Driver boards warm the inside of a robot hand, and the air leaves through a window in its back shell. The window needs a grille.

- The window is 76 × 12.6 mm with 1.6 mm corner radii, in a wall about 1.7 mm thick.
- Inside, a flat seat surrounds it, in a pocket of 79.6 × 16.2 mm.
- At least 350 mm² must stay open.
- Nothing thicker than 1.5 mm may get in, as live boards lie behind.
- It is fitted from inside, must not be pushed out or in by a finger, and should end about level with the shell.
- It carries no other load. Room temperature outside, warm air inside.
- 200 are needed a year.

Many narrow slots in a thin plate, 200 times a year: sintered PA12 gives them without a mould, and the plastic doesn't conduct if a board touches it.

The grille is stepped. A flange of 79.2 × 15.8 mm, 0.9 mm thick, is bonded to the seat inside, so it can't come out through the window. The raised part, 75.7 × 12.3 mm, fills the window with 0.15 mm of play all round and stands 1.7 mm high, about level with the shell.

Thirty upright slots, 1.3 mm wide and 10.6 mm long, have rounded ends. They stop anything of 1.5 mm and leave 30 × 13.4 = 402 mm² open. The bars between them are 1.2 mm wide and 2.6 mm deep, and as they run across the short side of the window they are stiff against a fingertip.

The part in CadQuery (millimetres):

```python
"""Vent grille."""

import cadquery as cq

VENT_W, VENT_Z, VENT_H, VENT_SLOTS = 76, 103, 12.6, 30
VENT_SEAT, VENT_FACE = 25.3, 27


def vent_window(grow, y0, y1):
    """Extrudes the window in (x, z) from y0 to y1."""
    return (
        cq.Workplane("XZ", origin=(0, y0, VENT_Z))
        .rect(VENT_W + 2 * grow, VENT_H + 2 * grow)
        .extrude(-(y1 - y0))
        .edges("|Y")
        .fillet(1.6 + grow)
    )


step = (VENT_W - 1.4) / VENT_SLOTS
slots = (
    cq.Workplane("XZ", origin=(0, 30, VENT_Z))
    .rarray(step, 1, VENT_SLOTS, 1)
    .slot2D(VENT_H - 2, 1.3, 90)
    .extrude(10)
)
grille = (
    vent_window(1.6, VENT_SEAT - 0.9, VENT_SEAT)
    .union(vent_window(-0.15, VENT_SEAT, VENT_FACE))
    .cut(slots)
)

result = grille
```
